A gripper holds brass lock bodies from inside, in a through-bore of 18.8 mm. A slit steel mandrel enters the bore and is spread by the piece we need here, which a spring pulls inward with 3 kN.

Levels are from the gripper's mounting face, with the gripper let go. The mandrel's bore is 11.8 mm up to level 430.5 and flares evenly to 14 mm at its tip, level 436. Outside, the mandrel is 18.5 mm, with a 0.5 mm chamfer at the tip. An M8 threaded rod comes up the bore and ends at 420. The pull stroke is 2.5 mm, and the mandrel must be quite free at its start.

Each grip slides the two steel faces on each other, with brass dust between. The robot finds the bore only to within 2 mm, and this piece goes in first. It must let go by itself when pushed back. Air on a 120 mm piston pushes it, at 3.2 bar from a 6 bar supply. 1,500 a year.

Wear decides the material: 42CrMo4, turned, tapped and hardened.

The cone has the mandrel's own slope, 0.2 mm per millimetre or 11.3° a side, so the faces meet flat. That is steeper than the friction angle of 8.5° at a coefficient of 0.15, so a greased cone does not jam. Dry, with brass dust, the coefficient can reach 0.5, an angle of 26.6°, and the cone then sticks. Drawn in at 0.15 it presses outward with 3 kN / tan 19.8° = 8.3 kN, so freeing it takes up to 8.3 kN × tan 15.3° = 2.3 kN beyond the spring's pull. At 3.2 bar the piston has only 0.6 kN to spare. The air must be set to 5 bar, which leaves 2.7 kN. Its shank is 11.4 mm in the 11.8 mm bore. The cone therefore touches after 1 mm of stroke, and the remaining 1.5 mm spreads the mandrel by 0.6 mm on diameter.

The M8 thread is 16 mm deep and takes 14 mm of rod. Round it the shank keeps 52 mm² of steel, so 3 kN pulls with 58 MPa.

Ahead of the cone a 14 mm neck runs on for 3 mm. From level 440 the nose widens to an 18.4 mm guide, which runs from 442 to 450 and then tapers to 7 mm at 470. That point leaves 5.9 mm all round in the lock's bore, so it enters even when the robot is 2 mm off.

The guide is there for the mandrel, whose chamfered tip enters only when it is less than 0.65 mm off. A plain 14 mm nose would have 2.4 mm of room all round and centre nothing, so at 2 mm the mandrel would land on the lock's face. The guide has 0.2 mm of room all round, and the shank's play in the mandrel lets it stray by another 0.3 mm. That brings the mandrel to within 0.5 mm, if the lock lies free to shift; an 18 mm guide would leave 0.7 mm. The neck keeps the guide 1.5 mm clear of the mandrel's tip at full stroke.

CAD program (build123d, mm):

```python
"""Draw cone."""

import math
from collections import namedtuple
from build123d import *

X, Y, Z = Vector(1, 0, 0), Vector(0, 1, 0), Vector(0, 0, 1)
Side = namedtuple("Side", "way u v n")
UP, DOWN = Side(Z, X, Y, Z), Side(-Z, X, Y, Z)
CENTRE = [(0, 0)]
Cut = namedtuple("Cut", "name kind side start end d at core pitch", defaults=(CENTRE, 0, 0))
COARSE = {3: 0.5, 4: 0.7, 5: 0.8, 6: 1, 8: 1.25, 10: 1.5, 12: 1.75, 16: 2, 20: 2.5}
DRILL_POINT = 0.3
TAP_RUN_OUT = 3  # pitches
LEAD_IN = 0.5


def polar(radius, angle, about=(0, 0)):
    return about[0] + radius * math.cos(math.radians(angle)), about[1] + radius * math.sin(math.radians(angle))


def oblong(u0, u1, v0, v1, radius=0):
    return [(u0, v0, radius), (u1, v0, radius), (u1, v1, radius), (u0, v1, radius)]


def stepped(outside, inside=(), start=0):
    """Half section (r, z) of a turned piece from steps (d, to z) or cones (d, to d, to z); its edges get a lead-in."""
    sides = []
    for steps in (outside, inside or [(0, outside[-1][-1])]):
        z, line = start, []
        for step in steps:
            line += [p for p in ((step[0] / 2, z), (step[-2] / 2, step[-1])) if p not in line]
            z = step[-1]
        sides.append(line)
    ring = sides[0] + sides[1][::-1]
    grooves = [(side[0] / 2, z) for a, b, c in zip(outside, outside[1:], outside[2:]) if a[-2] > b[0] < c[0] and len(b) == 2 for side, z in ((a, a[-1]), (c, b[-1]))]
    out = []
    for a, b, c in zip([ring[-1], *ring], ring, [*ring[1:], ring[0]]):
        lengths = math.dist(a, b), math.dist(b, c)
        turn = ((b[0] - a[0]) * (c[1] - b[1]) - (b[1] - a[1]) * (c[0] - b[0])) / math.prod(lengths)
        out.append((*b, -LEAD_IN if turn > 0.99 and b[0] and b not in grooves and min(lengths) > 2.2 * LEAD_IN else 0))
    return out


def seat(side, level, at=(0, 0)):
    """The place on a side, with z pointing out of it."""
    return Location(Plane(side.u * at[0] + side.v * at[1] + side.n * level, side.u, side.way))


Key = namedtuple("Key", "d width height length depth")  # DIN 6885 A: its shaft, its sizes, its depth in the shaft
KEYS = {"Motor key": Key(22, 6, 6, 28, 3.5), "Pinion key": Key(12, 4, 4, 18, 2.5), "Counter key": Key(20, 6, 6, 28, 3.5), "Coupling key": Key(17, 5, 5, 20, 3),
        "Small key": Key(17, 5, 5, 16, 3), "Wrist key": Key(20, 6, 6, 32, 3.5), "Tube key": Key(25, 4, 4, 18, 1.8)}
GAUGE_HOLE = (5, 6)  # diameter, depth
TOOTH_PLAY = {1: 0.06, 2: 0.07, 2.5: 0.075}  # off each tooth, by module; the shop has no gear grinder


def tip(teeth):
    return teeth.module * (teeth.count + 2 + 2 * teeth.shift)


# The guide of 18.4 brings the mandrel into the lock's bore; the neck behind it stays clear of the mandrel's tip
DRAW_CONE = stepped([(11.4, 430.5), (11.4, 14, 437), (14, 440), (14, 18.4, 442), (18.4, 450), (18.4, 7, 470)], start=406)
DRAW_CONE_CUTS = [Cut("rod thread", "tap", DOWN, 406, 422, 8)]


def path(outline):
    """An outline's corners worked out: (start, middle or None, end) each. A third value rounds a corner, a negative one chamfers it."""
    out = []
    for a, b, c in zip([outline[-1], *outline], outline, [*outline[1:], outline[0]]):
        corner, size = Vector(*b[:2]), b[2] if b[2:] else 0
        back, on = (Vector(*a[:2]) - corner).normalized(), (Vector(*c[:2]) - corner).normalized()
        half = math.acos(max(-1, min(1, back.dot(on)))) / 2
        leg = size / math.tan(half) if size > 0 else -size
        middle = corner + (back + on).normalized() * (size / math.sin(half) - size) if size > 0 else None
        out.append((corner + back * leg, middle, corner + on * leg))
    return out


def drawn(outline, origin, u, v):
    place, turns, edges = lambda p: origin + u * p.X + v * p.Y, path(outline), []
    for (start, middle, end), (following, _, _) in zip(turns, [*turns[1:], turns[0]]):
        if middle is not None:
            edges.append(Edge.make_three_point_arc(place(start), place(middle), place(end)))
        elif (end - start).length > 1e-6:
            edges.append(Edge.make_line(place(start), place(end)))
        if (following - end).length > 1e-6:
            edges.append(Edge.make_line(place(end), place(following)))
    return Face(Wire(edges))


def sketch(side, level, outline):
    return drawn(outline, side.n * level, side.u, side.v)


def turned(profile, side=UP, at=(0, 0), mode=Mode.ADD):
    """Revolves a half section (radius, level) about an axis that is square to the side."""
    origin = side.u * at[0] + side.v * at[1]
    revolve(drawn(profile, origin, side.u, side.n), Axis(origin, side.n), mode=mode)


def prism(side, start, end, outline, mode=Mode.ADD):
    extrude(sketch(side, start, outline), end - start, dir=side.n, mode=mode)


def pilot_hole(cut):
    """Diameter and depth of the drilled hole that a cut starts from."""
    depth, pitch = abs(cut.end - cut.start), cut.pitch or COARSE.get(cut.d)
    if cut.kind == "tap":
        return round(cut.d - pitch + 0.01, 1), depth + TAP_RUN_OUT * pitch
    if cut.kind == "ream":
        return cut.d - (0.2 if cut.d <= 13 else 0.5), depth + (1 if cut.d > GAUGE_HOLE[0] else 0)
    return cut.d, depth


def machined(cuts):
    for cut in cuts:
        r, depth = cut.d / 2, abs(cut.end - cut.start)
        if cut.kind in ("flat", "pocket", "slot"):
            (u0, v0), (u1, v1) = cut.at
            grow = r * (cut.kind == "slot")
            prism(cut.side, cut.start, cut.end, oblong(u0 - grow, u1 + grow, v0 - grow, v1 + grow, r), Mode.SUBTRACT)
            continue
        if cut.kind == "fitted slot":
            first, second = (seat(cut.side, cut.start, at).position for at in cut.at)
            with BuildSketch(Plane((first + second) / 2, second - first, cut.side.way), mode=Mode.PRIVATE) as slot:
                SlotCenterToCenter(math.dist(*cut.at), cut.d)
            extrude(slot.sketch, depth, dir=-cut.side.way, mode=Mode.SUBTRACT)
            continue
        if cut.kind == "slit":
            prism(cut.side, cut.start, cut.end, oblong(-r, r, *sorted(v for _, v in cut.at)), Mode.SUBTRACT)
            continue
        if cut.kind in ("sink", "centre"):
            profile = [(r, 0), (0, -r if cut.kind == "sink" else -depth)]
        elif cut.kind == "face":
            profile = [(r, 0), (r, -depth), (0, -depth)]
        elif cut.kind in ("seat", "bore", "pilot"):
            profile = [(r + LEAD_IN, 0), (r, -LEAD_IN), (r, -depth), (0, -depth)]
        else:
            d, deep = pilot_hole(cut)
            profile = dict.fromkeys([(r, 0), (r, -depth), (d / 2, -depth), (d / 2, -deep), (0, -deep - DRILL_POINT * d)])
        tool = revolve(drawn([(0, 0), *profile], Vector(), X, Z), Axis.Z, mode=Mode.PRIVATE)
        with Locations(*[seat(cut.side, cut.start, at) for at in cut.at]):
            add(tool, mode=Mode.SUBTRACT)


def flank(module, count, shift, play, radius):
    """Half the angle that an involute tooth of 20 degrees covers at a radius, in degrees."""
    pressure = math.radians(20)
    there = math.acos(min(module * count / 2 * math.cos(pressure) / radius, 1))
    return math.degrees((math.pi / 2 + 2 * shift * math.tan(pressure) - play / module) / count + math.tan(pressure) - pressure - math.tan(there) + there)


def hobbed(teeth):
    """Cuts the gaps of a spur gear into its blank; one tooth points along x."""
    module, count, start, end, shift = teeth
    top, root = tip(teeth) / 2 + 0.05 * module, tip(teeth) / 2 - 2.25 * module
    foot = max(module * count / 2 * math.cos(math.radians(20)), root)
    radii, edges = [foot + (top - foot) * share for share in (0, 0.15, 0.4, 0.7, 1)], []
    point = lambda k, side, radius: Vector(*polar(radius, 360 * k / count + side * flank(module, count, shift, TOOTH_PLAY[module], radius)), start)
    for k in range(count):
        for side in (-1, 1):
            points = [point(k, side, radius) for radius in radii]
            edges.append(Edge.make_spline(points) if count < 20 else Edge.make_three_point_arc(*points[::2]))
            if root < foot:
                edges.append(Edge.make_line(point(k, side, root), points[0]))
        edges += [Edge.make_line(point(k, -1, top), point(k, 1, top)), Edge.make_line(point(k, 1, root), point(k + 1, -1, root))]
    extrude(Face(Wire.make_circle(top + 1, Plane.XY.offset(start)), [Wire(edges)]), end - start, dir=Z, mode=Mode.SUBTRACT)


def keyway(name, start, end):
    d, width, height, _, depth = KEYS[name]
    prism(UP, start, end, oblong(0, d / 2 - depth + height + 0.3, -width / 2, width / 2), Mode.SUBTRACT)


profile = DRAW_CONE
cuts = DRAW_CONE_CUTS
teeth = None
key = None

with BuildPart() as piece:
    turned(profile)
    machined(cuts)
    if key:
        keyway(key, min(p[1] for p in profile), max(p[1] for p in profile))
    if teeth:
        hobbed(teeth)

result = piece.part
```
